This is the rear of a touch screen's housing on an X-ray head. It carries the screen's frame and must let that come off forward for service. 120 a year.

Zero is the middle of the frame, on its open rear edge.
- Frame: a plastic tub 325 × 222 mm outside at that edge, 30 mm deep, 3 mm wall, outer corners of 22 mm radius, sides leaning in 1.5 mm over the depth. M3 countersunk screws pass its long sides at x 10 and 120 mm, 13 mm forward.
- Screen: its body begins 14 mm forward and spans 258 × 152 mm.
- Behind: four M6 cap screws hold the unit to the head, at x −75 and +15, y ±70 mm. A bundle of leads, 16 mm thick, comes through at x −30, y 0.

Frame and screen weigh about 1.3 kg and are pressed by fingers all day.

The back needs a stiff floor and something for the frame's side screws to bite into. A sheet with two folded flanges gives both. I cut it by laser from 5052 aluminium, fold it and paint it white.

The thickness is 3 mm, because the flanges take M3 threads directly: six turns at 0.5 mm pitch. The flanges are 19 mm high, so the threads at 13 mm sit well inside the edge.

The floor is 317 mm long and the flanges stand 213.6 mm apart outside. That leaves 1 mm at the ends and 1.2 mm at the sides by the open edge. The lean of the frame uses 0.95 mm of the 1.2 by the flanges' free edges, so only 0.25 mm a side is left there. Paint takes up to 0.1 mm and a fold 1° open another 0.3 mm, and then the frame binds. So the drawing must allow at most 213.6 mm over the free edges, before paint. The flanges stop 24 mm short of each end to stay out of the frame's rounded corners. Past them the floor is only 201.6 mm wide, so a slot up to 7.2 mm wide stays open at each corner, where dust and splashes can get in. The floor must change there: 213.6 mm wide too, with corners of 18 mm radius and a relief 3 mm wide and 6 mm deep beside each flange end. Then only the reliefs and a gap of about 1 mm round the corners stay open.

The M6 heads rise to 9 mm, 5 mm behind the screen. A 25 mm hole takes the leads with a grommet.

The part in OpenSCAD (millimetres):

```openscad
// Bezel back. Closes the bezel, which comes off its two flanges with the screen in it.

$fn = 96;

CLEAR_6 = 6.6;  // ISO 273 medium
WALL = 3;  // of all plastic covers
CLAMP_Z = 70;
CLAMP_FOOT = 45;
BEZEL = [325, 222];
BEZEL_BACK_T = 3;
BEZEL_SCREW_X = [10, 120];
BEZEL_SCREW_UP = 13;
CONSOLE_X = 30;

t = BEZEL_BACK_T;
x = BEZEL[0] / 2 - WALL - 1;
y = BEZEL[1] / 2 - WALL - 1.2;
flange_up = 19;
corner_r = 14;
eps = 0.01;

// An upright outline with its two lower corners rounded.
module trough(half_width, bottom, top, r) {
    hull() {
        for (s = [-1, 1])
            translate([s * (half_width - r), bottom + r]) circle(r);
        translate([-half_width, top - 1]) square([2 * half_width, 1]);
    }
}

// Sheet of thickness t with a flange up each long side, with inside radius t.
module folded(length) {
    rotate([90, 0, 90])
        linear_extrude(length, center = true)
            difference() {
                trough(y, 0, flange_up, 2 * t);
                trough(y - t, t, flange_up + 1, t);
            }
}

module plate() {
    linear_extrude(t)
        offset(r = corner_r)
            square([2 * (x - corner_r), 2 * (y - 2 * t - corner_r)], center = true);
}

module hole(d) {
    translate([0, 0, -eps]) cylinder(d = d, h = t + 2 * eps);
}

difference() {
    union() {
        plate();
        folded(2 * (x - 24));
    }

    translate([-CONSOLE_X, 0, 0]) {
        for (u = [-CLAMP_FOOT, CLAMP_FOOT], v = [-CLAMP_Z, CLAMP_Z])
            translate([u, v, 0]) hole(CLEAR_6);
        hole(25);
    }

    for (s = [-1, 1], u = BEZEL_SCREW_X)
        translate([u, s * (y - t / 2), BEZEL_SCREW_UP])
            rotate([90, 0, 0])
                cylinder(d = 3, h = t + 2 * eps, center = true);
}
```
